Behind each terminal pad of a 630 A switch, an M10 nut must be kept from turning while a fitter tightens the bolt to 50 N m from the front. Taking the bolt axis and the pad's rear face as datum, the nut's hexagon is 19 mm across flats and 7 mm deep, its 13.8 mm spigot stands forward in the 14 mm hole of the 8 mm thick pad, the bolt can reach 14.5 mm back, and the pad's outer end, 15 mm from the axis, has a notch 6.5 mm wide and 2.5 mm deep; the cavity in the case is 15 mm deep, 32.3 mm wide at the pad and 32.0 mm at its floor, open outward, and inward it narrows from 5.2 mm off the axis to a width of 7.5 mm at 14 mm. The part can't be reached after assembly, sits against copper that runs hotter than the 70 °C panel, and is needed 160,000 times a year.

A nut that slips here can't be reached again, so the holder has to take the full 50 N m. Near its corners the nut bears about 5 mm off the middle of each flat: 50 / (6 x 0.005) = 1.7 kN per flat. Glass-filled polyamide is tough enough for such local pressure, and the V0 grade suits a place against live copper. At this volume it is injection moulded.

The socket is 19.4 mm across flats and 7.2 mm deep, so the nut can still seat on the pad. Outside, the body is 31.6 mm wide and follows the cavity, whose walls stop it from turning. An 11 mm hole lets the bolt pass through.

Cores from the foot leave about 2.5 mm round the socket and under the nut, which keeps a 15 mm deep part from sinking as it cools. A lug 5.3 mm wide stands in the pad's notch. Notch and cavity are both open outward, so it is the nut's spigot in the pad's hole that keeps the holder from sliding out.

CAD program (OpenSCAD, mm):

```openscad
// Nut holder. Keeps the nut from turning; it stays in for life.
// z = 0 is its foot, on the cavity's floor; the pad's rear face is at z = 15.
// The bolt axis is at x = 0, y = 87.5, and y points outward.

$fn = 96;

DRAFT = 0.6;
SHUT_OFF = 3;
CASE_WALL = 3;
WALL = 2.5;
PLAY = 0.2;
HEIGHT = 205;
BACK = -95;
FLOOR = BACK + CASE_WALL;
PAD_T = 8;
PAD_Z = -77;
BOLT_Y = 87.5;
PAD_NOTCH = [6.5, 2.5];
TERMINAL_BOLT = 10;
NUT_AF = 19;
NUT_H = 7;
HOLDER_W = 31.6;
HOLDER_Y = [74, 102.4];
HOLDER_CHAMFER = [12.5, 8.5];

height = PAD_Z - FLOOR;
eps = 0.01;
skin = 0.001;  // thickness of the slices that a layer is hulled from


// Extrude a convex profile from start to end, narrowing by the draft.
// It runs straight on for "over" behind the start.
module layer(start, end, draft = DRAFT, over = 0) {
    way = sign(end - start);
    hull() {
        translate([0, 0, start + way * (skin - over) / 2])
            linear_extrude(height = skin + over, center = true)
                children();
        translate([0, 0, end - way * skin / 2])
            linear_extrude(height = skin, center = true)
                offset(delta = -abs(end - start) * tan(draft))
                    children();
    }
}

module rounded(r) {
    offset(r = r) offset(delta = -r) children();
}

module band(width, y0, y1) {
    translate([-width / 2, y0]) square([width, y1 - y0]);
}

module hexagon(flat) {
    translate([0, BOLT_Y]) rotate(30) circle(r = flat / cos(30), $fn = 6);
}

module disc(d) {
    translate([0, BOLT_Y]) circle(d = d);
}

module holder_corners(end) {
    side = HOLDER_W / 2;
    across = HOLDER_CHAMFER[0];
    along = HOLDER_CHAMFER[1];
    polygon([
        [side - across, HOLDER_Y[0]],
        [side, HOLDER_Y[0] + along],
        [side, end],
        [-side, end],
        [-side, HOLDER_Y[0] + along],
        [across - side, HOLDER_Y[0]]
    ]);
}

// Its chamfers follow the cavity, which narrows inward.
module holder_outline() {
    intersection() {
        rounded(3) holder_corners(HOLDER_Y[1] + 10);
        rounded(0.5) holder_corners(HOLDER_Y[1]);
    }
}

// Hollows from the holder's foot, around the wall of the nut and the rib in the middle.
module hollows() {
    top = height - WALL;
    difference() {
        layer(0, top, over = eps)
            rounded(1) band(HOLDER_W - 4, BOLT_Y - 4.5, HOLDER_Y[1] - WALL);
        layer(0, top + 1, -DRAFT, over = 2 * eps)
            hexagon(NUT_AF / 2 + WALL);
        layer(0, top + 1, -DRAFT, over = 2 * eps)
            band(PAD_NOTCH[0], BOLT_Y - HOLDER_W, BOLT_Y + HOLDER_W);
    }
}

module holder_notch() {
    layer(0, 5, SHUT_OFF, over = eps)
        band(6, HOLDER_Y[1] - 1.3, HOLDER_Y[1] + 3);
}

module holder() {
    difference() {
        layer(0, height) holder_outline();
        hollows();
        layer(height, height - NUT_H - PLAY, over = eps)
            hexagon(NUT_AF / 2 + PLAY);
        layer(0, height - NUT_H - PLAY - WALL, over = eps)
            disc(NUT_AF);
        layer(0, height, over = eps)
            disc(TERMINAL_BOLT + 1);
        holder_notch();
    }
    // lug in the notch of the pad
    layer(height, height + PAD_T - 1, over = eps)
        band(PAD_NOTCH[0] - 1.2, HEIGHT / 2 - PAD_NOTCH[1] + PLAY, HOLDER_Y[1] - PLAY);
}

holder();
```
